Two steel gear pins in a servo stand in a moulded nylon plate. Nylon alone would creep round such thin pins, so each needs a bush, moulded into the plate.

Datum: the pin's axis, z 0 at the bush's upper face.

- Pin: 2.01 diameter, hardened and ground, pressed in from above after moulding. It must stay upright and never turn.
- Side load from the pin: up to 120 N at stall, reversing.
- A gear's end runs on the upper face, which stands 0.2 above the nylon.
- At the tighter of the two places the nylon round the bush is 6.4 across and ends at z -2.6.
- The bush must not pull out or push through when the pin is pressed.
- Greased, up to 70 °C.
- 40,000 a year, two in each servo.

Brass C360 is turned, grooved, drilled and reamed in one holding, and its upper face is a good partner for a steel gear.

The bore is 2.00, so the pin sits 0.01 tight. Over the 1.8 length, 120 N presses with 120 / (2 x 1.8) = 33 MPa, which brass holds without spreading.

The outside is 3.5, which leaves about 1.4 of nylon round it at the tighter place and 0.8 beneath. A groove 0.9 wide and 0.25 deep runs round the middle. Nylon fills it and locks the bush both ways, against pressing and pulling. At the groove 0.5 of brass still surrounds the pin. The groove is central, so the bush can go into the mould either way up.

The part in OpenSCAD (millimetres):

```openscad
// Deck bush. Origin: on the axis, in the lower face; the brief's z 0, the upper face, is at z 1.8 here.

$fn = 96;

DECK_BUSH_BORE = 2;
BUSH_D = 3.5;
BUSH_L = 1.8;
BUSH_GROOVE_D = 3;  // anchors the deck's bushes in the nylon
BUSH_GROOVE_W = 0.9;
eps = 0.01;

module groove() {
    translate([0, 0, (BUSH_L - BUSH_GROOVE_W) / 2])
        linear_extrude(BUSH_GROOVE_W)
            difference() {
                circle(BUSH_D);
                circle(d = BUSH_GROOVE_D);
            }
}

module bush() {
    difference() {
        cylinder(d = BUSH_D, h = BUSH_L);
        groove();
        translate([0, 0, -eps])
            cylinder(d = DECK_BUSH_BORE, h = BUSH_L + 2 * eps);
    }
}

bush();
```
